In a hardness tester, a coil of 400 turns of 0.071 mm wire, 3 mm long, senses a magnet flying through the guide tube, and this part carries the coil. All places are taken from the coil's middle: the tube has a 9.5 mm seat that ends at a 9.9 mm shoulder 13 mm behind, and a slit from 1.6 mm ahead to 11.6 mm behind that must be covered against dust; two knurled terminal pins, 0.8 x 5 mm, point sideways at 5.25 and 7.75 mm behind, and leads are soldered to them. A quarter turn from the pins, a circuit board lies 7.4 mm from the axis and, opposite it, a cell 6.4 mm from the axis, beginning 3.1 mm behind; round the coil the housing is 14.8 mm across. It carries no load beyond the light pull of the leads, at 0 to 40 °C, and 3,000 are needed a year.

One moulding places the coil, covers the slit and holds the pins. I choose PA6 because the pins are soldered: it melts at about 220 °C, where ABS softens near 100 °C.

The winding lies on an 11.2 mm core between two cheeks of 14.2 mm, which stay 0.3 mm below the board. The channel is 3 x 1.5 = 4.5 mm², against 400 x 0.071² = 2.0 mm² for the bare wire in square packing, so enamel and loose winding have room. A tail runs 13 mm back to the tube's shoulder. That sets the coil's place, and the part overlaps the slit at both ends. The bore is 0.05 mm loose on the seat, so a bead of glue round the tail's end at the shoulder, beyond the slit, keeps the part from sliding forward or turning.

The bore narrows from 9.65 mm in front to 9.55 mm at the rear, so the mould's core draws out forward and the rear end still centres on the seat. Cheeks of 0.85 mm and a core wall of about 0.8 mm cool evenly. A block on the tail has 0.72 mm holes that grip the pins, and a 1.2 mm notch in the rear cheek leads the wire's ends to them.

The part in build123d (millimetres):

```python
"""Bobbin. The winding's ends pass the notch in the cheek to two terminal pins."""

from build123d import *

TUBE_SEAT_D = 9.5
BOBBIN_BORE = TUBE_SEAT_D + 0.05
BOBBIN_CORE = 11.2
BOBBIN_D = 14.2
CHEEK = 0.85
COIL_L = 3
BOBBIN_TAIL, LEAD_NOTCH = 13, 1.2
TERMINAL_D, TERMINAL_L, TERMINAL_AT, TERMINAL_PITCH, BLOCK_W, BLOCK_TOP = 0.8, 5, 6.5, 2.5, 2.2, 8.2
DRAFT = 1
TERMINALS = [Pos(-BLOCK_TOP, 0, TERMINAL_AT + s * TERMINAL_PITCH / 2) * Rot(Y=-90) for s in (-1, 1)]
ON_BASE = (Align.CENTER, Align.CENTER, Align.MIN)


def barrel(d, z0, z1, mode=Mode.ADD):
    with Locations((0, 0, (z0 + z1) / 2)):
        Cylinder(d / 2, abs(z1 - z0), mode=mode)


def cone(d0, z0, d1, z1, mode=Mode.ADD):
    with Locations((0, 0, z0)):
        Cone(d0 / 2, d1 / 2, z1 - z0, align=ON_BASE, mode=mode)


end = COIL_L / 2 + CHEEK
with BuildPart() as bobbin:
    barrel(BOBBIN_D, COIL_L / 2, end)
    with Locations((-BOBBIN_D / 2, 0, 0)):
        Box(BOBBIN_D, LEAD_NOTCH, BOBBIN_D, mode=Mode.SUBTRACT)
    barrel(BOBBIN_D, -end, -COIL_L / 2)
    barrel(BOBBIN_CORE, -end, BOBBIN_TAIL)
    with BuildSketch(Plane.ZY.offset(BLOCK_TOP)):
        with Locations((TERMINAL_AT, 0)):
            SlotCenterToCenter(TERMINAL_PITCH, BLOCK_W)
    extrude(amount=-BLOCK_TOP / 2, taper=-DRAFT)
    with Locations(TERMINALS):
        Cylinder((TERMINAL_D - 0.08) / 2, TERMINAL_L, mode=Mode.SUBTRACT)
    cone(BOBBIN_BORE + 0.1, -end, BOBBIN_BORE, BOBBIN_TAIL, Mode.SUBTRACT)

result = bobbin.part
```
